Four of these hold a servo motor's plate 26 mm below a drive plate, parallel to it, so that the motor's shaft stays in line with the spindle that it drives by belt. An M5 screw passes through each from below into the drive plate; the screws stand in a rectangle of 164 x 58, and the nearest washer of the motor's own screws comes within 9.6 of a screw's axis. Together they take a belt pull of 57 N (the spindle's 1.15 N m on a pulley radius of 20.1), its pretension and the 1.1 kg motor, in a cabinet that may be damp; at four a machine, that makes 160 a year.

Length is what matters: if the two at one end were 0.1 mm longer than the two at the other, 164 away, the motor would lean by 0.035 degrees. That is a seventh of the quarter degree that toothed belts are commonly allowed; a much larger lean would press the belt against one flange. So all four are bright 6061 bar, drilled and faced on the lathe to the same 26.

The load is small. The belt's 57 N makes about 14 N sideways for each, before pretension, and the tightened screw holds that by friction between the end faces. An outside of 12 round a 5.5 hole gives those faces a ring 2.75 wide between their chamfers, and leaves 3.6 to the nearest washer.

The 5.5 hole clears the M5 screw, so the spacer needs no thread of its own. Its outer edges are chamfered 0.3, to keep burrs from tilting it. The bore opens on the same end faces, and a burr there would tilt it as well, so both of its edges are chamfered 0.2. Then it is anodised against damp.

CAD program (build123d, mm):

```python
"""Motor spacer."""

from build123d import *

PLATE_T = 10
PLATE_TOP = 180
PLATE_Z = PLATE_TOP - PLATE_T
MOTOR_PLATE_Z = 138
MOTOR_PLATE_T = 6
METRIC = {2: (0.4, 2.4, 3.8, 1.5, 4, 1.6), 3: (0.5, 3.4, 5.5, 2.5, 5.5, 2.4), 4: (0.7, 4.5, 7, 3, 7, 3.2), 5: (0.8, 5.5, 8.5, 4, 8, 4.7),
          6: (1, 6.6, 10, 5, 10, 5.2), 8: (1.25, 9, 13, 6, 13, 6.8)}
STANDING = (Align.CENTER, Align.CENTER, Align.MIN)


def disc(d, z0, z1, at=((0, 0),), mode=Mode.ADD):
    with Locations(*[(x, y, z0) for x, y in at]):
        Cylinder(d / 2, z1 - z0, align=STANDING, mode=mode)


inside = METRIC[5][1]
outside = 12
length = PLATE_Z - MOTOR_PLATE_Z - MOTOR_PLATE_T

with BuildPart() as part:
    disc(outside, 0, length)
    chamfer(part.edges().filter_by(GeomType.CIRCLE), 0.3)
    Hole(inside / 2)
    chamfer(part.edges().filter_by(GeomType.CIRCLE).group_by(SortBy.RADIUS)[0], 0.2)  # the bore's edges: a burr there would tilt it too

result = part.part
```
